A crane-hung glass lifter has a mast with two uprights. Design the upright, which also stores vacuum. Heights are from the hinge axis at its foot.

- Two hinge plates, 56 mm wide with 60 mm between them, lie on its inner and outer faces up to height 142.
- A cross tube 50 wide and 70 high meets the inner face, centred at 631.
- A bracket for the tilt drive sits on the front face, centred at 304.
- A 26 mm round vacuum boss sits on the outer face at 180.
- Separate plates close both ends. Everything within 40 mm of the hinge axis stays free.
- Load: 1.6 kN of tension, and up to 0.8 kNm of fore-and-aft bending near height 300.
- It stores at least 1.5 L at -70 kPa without leaking, outdoors.
- 120 a year.

Structure and tank can be one piece if the section is closed, so I take square tube in S355, 60 x 60 x 4. Its 60 mm width fills the gap between the hinge plates, and its flat faces take bracket, boss and cross tube without packing.

It runs from 47 to 670, clear of the hinge below and just past the cross tube above. The bore is 26.9 cm² and the length 62.3 cm, which gives 1.7 L. Bending of 0.8 kNm over 14.5 cm³ is 55 MPa, and the tension adds about 2 MPa.

The tube is sawn square at both ends for the closing plates. The only opening is a 12 mm hole at height 180, through the outer wall alone. It lies on the neutral axis of the fore-and-aft bending. Every further hole would be another place to leak, so nothing else is drilled.

CAD program (CadQuery, mm):

```python
"""Post."""

import cadquery as cq

TUBE, TUBE_WALL, TUBE_R = 60, 4, 8
POST_FOOT = 47
POST_TOP = 670
PORT_Z = 180
PORT_HOLE = 12


def box_tube(w, h, wall, r, z0, z1):
    plane = cq.Workplane("XY", origin=(0, 0, z0))
    outer = plane.rect(w, h).extrude(z1 - z0).edges("|Z").fillet(r)
    inner = (
        plane.rect(w - 2 * wall, h - 2 * wall)
        .extrude(z1 - z0)
        .edges("|Z")
        .fillet(r - wall)
    )
    return outer.cut(inner)


port = (
    cq.Workplane("YZ")
    .center(0, PORT_Z)
    .circle(PORT_HOLE / 2)
    .extrude(TUBE)
)

post = box_tube(TUBE, TUBE, TUBE_WALL, TUBE_R, POST_FOOT, POST_TOP).cut(port)

result = post
```
